- Upper end of the air-and-oil ankle strut in a ski prosthesis: hinges the strut to the shin and closes its air room.
- Datum: hinge pin axis, distances down the strut.
- Shin: 32 mm wide, reaching 8.5 mm toward the strut at the pin. It swings through 27°.
- Pin: 10 mm, 46 mm long, fixed in the shin. Flanged bushes, 12 mm outside, 6 mm long under an 18 × 1 mm flange, with 0.1 mm of side play each; the flanges face the shin.
- Plunger: 40 mm tube with an M35 × 1 thread. Its end face is 42.6 mm from the pin, and an O-ring of 1.5 mm cord seals the joint.
- Air valve: M8 × 1, 5 mm long, turned with an 11 mm socket. The strut needs about 19 ml of air in this part.
- Loads: 9.4 kN push, 4.4 kN pull, 75 bar inside.
- Snow and salt. One per leg, 250 a year.

The part is half hinge, half pressure cap. I turn a 48 mm blank of 7075-T6 with its sealed M35 thread, then mill the ears and slot.

The slot is 34.2 mm wide: 32 for the shin, two 1 mm flanges and the play. Its floor is 13 mm from the pin, clear of the shin's nose. The ears are 6.9 mm thick at the middle, enough for the 6 mm bushes, which then carry 4,710 / 60 = 79 MPa. In a 4.4 kN pull, each ear has about 64 mm² beside its bush, or 34 MPa. A 1 mm chamfer at each bush's inner mouth clears the bend under its flange.

A 28 mm bore from below stops 8 mm short of the slot and holds 19 ml of air. The valve enters it from the side, square to the strut, in an 18 mm spot face that takes the socket. It is turned 30° out of the middle plane.

The model, in build123d:

```python
"""Fork."""

import math
from dataclasses import dataclass
from build123d import *

ANKLE_Z = 37
TOE_PIN = (-172, 40)  # x, z
LEAN = 11  # the shin, forward, with the foot strut fully out
FORK_PIN = (-5, 57)  # from the ankle, across and along the shin
LEAD_IN = 0.5
PIN = 10
BUSH = 12
FLANGE_LEAD = 1
SIDE_PLAY = 0.1
EYE_WIDTH = 32  # the shin at the pin, and the eye at the strut's lower end
FORK_GAP = EYE_WIDTH + 2 * (1 + SIDE_PLAY)  # room for a bush flange on each side
SPIGOT = 12
PLUG = 9.5
PLUNGER_FLANGE = 8
PISTON_HEAD = 1.5
PISTON_THREAD = 5
OIL_NOTCH = 8
OIL_NOTCH_ROOT = 0.2
BUMP_RING = (25, 3)
TOPOUT_RING = 2
STATIC_GROOVE = 2
STATIC_SQUEEZED = 1.2
MOUTH = 0.4
STATIC_AT = 1.5  # from a sealed thread's shoulder to its groove: the land reaches past the mouth's lead-in and backs the O-ring
TUBE_REACH = 6
HUB_LENGTH = 4.8
FLOAT_LENGTH = 9.5
FLOAT_WEB = 6
RESERVE = 3.5  # at 20 C the floating piston stands so far off its stop, which is more than the oil shrinks down to -30 C
FLOAT_AT = PISTON_THREAD + HUB_LENGTH + RESERVE + FLOAT_WEB - FLOAT_LENGTH
VALVE, VALVE_SPOT = 8, 18  # the spot face takes an 11 mm socket
FORK_D, FORK_EAR_R, FORK_ROOT, FORK_CAVITY, FORK_VALVE = 48, 11.5, -13, (28, -21), (-19, -27, -30, 0)  # the valve's seat: x, z, turn to the far side, lean
FORK_SIDE = [(FORK_EAR_R, FORK_EAR_R - 2.5, FORK_EAR_R), (-FORK_EAR_R, FORK_EAR_R + 0.5, FORK_EAR_R - 0.5), (-FORK_EAR_R, -13, 6.5), (-26, -27), (-26, -60), (26, -60), (26, -42)]
FORK_VALVE_DEPTH = 7.5


def along_shin(x, z):
    """From the shin's own x and z to the foot's."""
    c, s = math.cos(math.radians(LEAN)), math.sin(math.radians(LEAN))
    return x * c - z * s, ANKLE_Z + x * s + z * c


@dataclass(frozen=True)
class Strut:
    span: tuple  # from the lower pin to the upper, fully out
    stroke: float
    rod: float  # the plunger, outside and inside
    rod_bore: float
    spare: float  # it could go so much further out than the linkage lets it
    rod_top: float
    rim: float  # the flange's top, left whole over its oil notches
    rim_gap: float  # between the flange's top and the barrel
    eye_width: float
    eye_bore: float
    base: float
    floor: float  # of the oil room
    spot_face: float  # round the adjuster's gland
    skin: tuple  # the body, from its base to the collar
    thread: float  # between body and collar
    collar_at: float
    collar_length: float
    collar: float
    collar_band: float

    length = property(lambda s: math.hypot(*s.span))
    tilt = property(lambda s: math.degrees(math.atan2(*s.span)))
    barrel = property(lambda s: s.rod + 4)
    sleeve = property(lambda s: s.barrel + 0.6)
    top = property(lambda s: s.collar_at + SPIGOT)
    plug = property(lambda s: s.rod_bore + 1)  # the threads in the plunger's upper and lower end
    piston = property(lambda s: s.rod_bore + 3)
    rod_at = property(lambda s: s.floor + BUMP_RING[1] + s.stroke + PISTON_HEAD)
    ledge = property(lambda s: s.rod_at + PLUNGER_FLANGE + s.spare)  # the top-out ring lies on it, under the guide sleeve
    sleeve_at = property(lambda s: s.ledge + TOPOUT_RING)
    notches_at = property(lambda s: (s.rod + OIL_NOTCH) / 2 + OIL_NOTCH_ROOT)
    float_stroke = property(lambda s: round(s.stroke * (s.rod / s.rod_bore) ** 2, 1))
    float_room = property(lambda s: round(s.rod_top - PLUG - s.rod_at - FLOAT_AT - FLOAT_LENGTH, 1))
    tube_top = property(lambda s: s.rod_at + TUBE_REACH)


FOOT = Strut(span=(along_shin(*FORK_PIN)[0] - TOE_PIN[0], along_shin(*FORK_PIN)[1] - TOE_PIN[1]), stroke=24.4, rod=40, rod_bore=34, spare=0, rod_top=122,
             rim=1.2, rim_gap=0.35,  # the rim boxes in the top-out ring, which is the ankle's rear stop, and the oil passes round it
             eye_width=EYE_WIDTH, eye_bore=PIN, base=14, floor=22, spot_face=21,  # lets a 14 mm socket, 19.8 across, down to the gland's seat
             skin=((22.2, 14), (23.7, 15.5), (26, 59)), thread=50, collar_at=59, collar_length=33, collar=55.4, collar_band=8.5)
UP = (Align.CENTER, Align.CENTER, Align.MIN)
DOWN = (Align.CENTER, Align.CENTER, Align.MAX)
SIDES = (-1, 1)


def stretches(points, closed=True):
    """The lines and tangent arcs of an outline: (start, end, middle of the arc or None, radius)."""
    turns = []
    for k, p in enumerate(points):
        here = Vector(p[0], p[1])
        if len(p) < 3 or not p[2] or not closed and k in (0, len(points) - 1):
            turns.append((here, here, None, 0))
            continue
        back, on = ((Vector(q[0], q[1]) - here).normalized() for q in (points[k - 1], points[(k + 1) % len(points)]))
        half = math.radians(back.get_angle(on)) / 2
        reach = p[2] / math.tan(half)
        turns.append((here + back * reach, here + on * reach, here + (back + on).normalized() * (p[2] / math.sin(half) - p[2]), p[2]))
    out = []
    for k, turn in enumerate(turns):
        if turn[2] is not None:
            out.append(turn)
        following = turns[(k + 1) % len(turns)][0]
        if (closed or k < len(turns) - 1) and (following - turn[1]).length > 1e-6:
            out.append((turn[1], following, None, 0))
    return out


def outline(points):
    """The face inside an outline."""
    if sum(a[0] * b[1] - b[0] * a[1] for a, b in zip(points, [*points[1:], points[0]])) < 0:
        points = points[::-1]
    return Face(Wire([Edge.make_three_point_arc(a, m, b) if r else Edge.make_line(a, b) for a, b, m, r in stretches(points)]))


def grooved(r, bottom, start, width):
    """Profile points of a square groove, in the direction of width."""
    return [(r, start), (bottom, start), (bottom, start + width), (r, start + width)]


def section(profile):
    """A turned piece's half section (radius, z), to revolve about z."""
    return Plane.XZ * outline(profile)


def facing(at, out):
    """The place of a hole's mouth, or of a screw's head: z points out of the work."""
    return Plane(at, z_dir=out).location


def hole(place, d, depth, lead=0.0):
    with Locations(place):
        Cylinder(d / 2, depth, align=DOWN, mode=Mode.SUBTRACT)
        if lead:
            Cone(d / 2, d / 2 + lead, lead, align=DOWN, mode=Mode.SUBTRACT)


def cross_bore(x, z, d, width, lead=LEAD_IN):
    """A bore along y through a piece of that width, with a chamfer of size lead at both ends; 0 leaves them plain."""
    for side in SIDES:
        hole(facing((x, side * width / 2, z), (0, side, 0)), d, width, lead)


def flange_seats(x, z):
    """Chamfers the inner mouths of a fork's two bush seats."""
    for side in SIDES:
        hole(facing((x, side * FORK_GAP / 2, z), (0, -side, 0)), BUSH, FLANGE_LEAD, FLANGE_LEAD)


def sealed_thread(d, shoulder, length):
    """Profile points of a male thread with an O-ring groove behind it, from its shoulder to its end."""
    way, land = math.copysign(1, length), (d + MOUTH) / 2 - 0.05
    groove = grooved(land, (d + MOUTH) / 2 - STATIC_SQUEEZED, shoulder + way * STATIC_AT, way * STATIC_GROOVE)
    return [(land, shoulder), *groove[:3], (d / 2, groove[3][1]), (d / 2, shoulder + length - way * 0.7), (d / 2 - 0.7, shoulder + length)]


def end_outside(s, d, top, bevel):
    """The turned blank of a plunger's end fitting, from its thread up; z = 0 is the upper pin."""
    face = s.rod_top - s.length
    return [*sealed_thread(s.plug, face, -PLUG)[::-1], (d / 2 - bevel, face), (d / 2, face + 1.5 * bevel), (d / 2, top)]


def valve_seat(at):
    return Rot(0, 0, at[2]) * Pos(at[0], 0, at[1]) * Rot(0, -90 - at[3], 0)


FORK_BLANK = end_outside(FOOT, FORK_D, FORK_EAR_R + 0.5, 2)

with BuildPart() as fork:
    revolve(section([(0, FORK_BLANK[0][1]), *FORK_BLANK, (0, FORK_BLANK[-1][1])]), Axis.Z)
    with BuildSketch(Plane.XZ):
        add(outline(FORK_SIDE))
    extrude(amount=FORK_D, both=True, mode=Mode.INTERSECT)
    with Locations((0, 0, FORK_ROOT)):
        Box(2 * FORK_D, FORK_GAP, 40, align=UP, mode=Mode.SUBTRACT)
    hole(Pos(0, 0, FORK_CAVITY[1]), FORK_CAVITY[0], 50)
    cross_bore(0, 0, BUSH, FORK_D, 0)
    flange_seats(0, 0)
    hole(valve_seat(FORK_VALVE) * Pos(0, 0, 10), VALVE_SPOT, 10)
    hole(valve_seat(FORK_VALVE), VALVE, FORK_VALVE_DEPTH)

result = fork.part
```
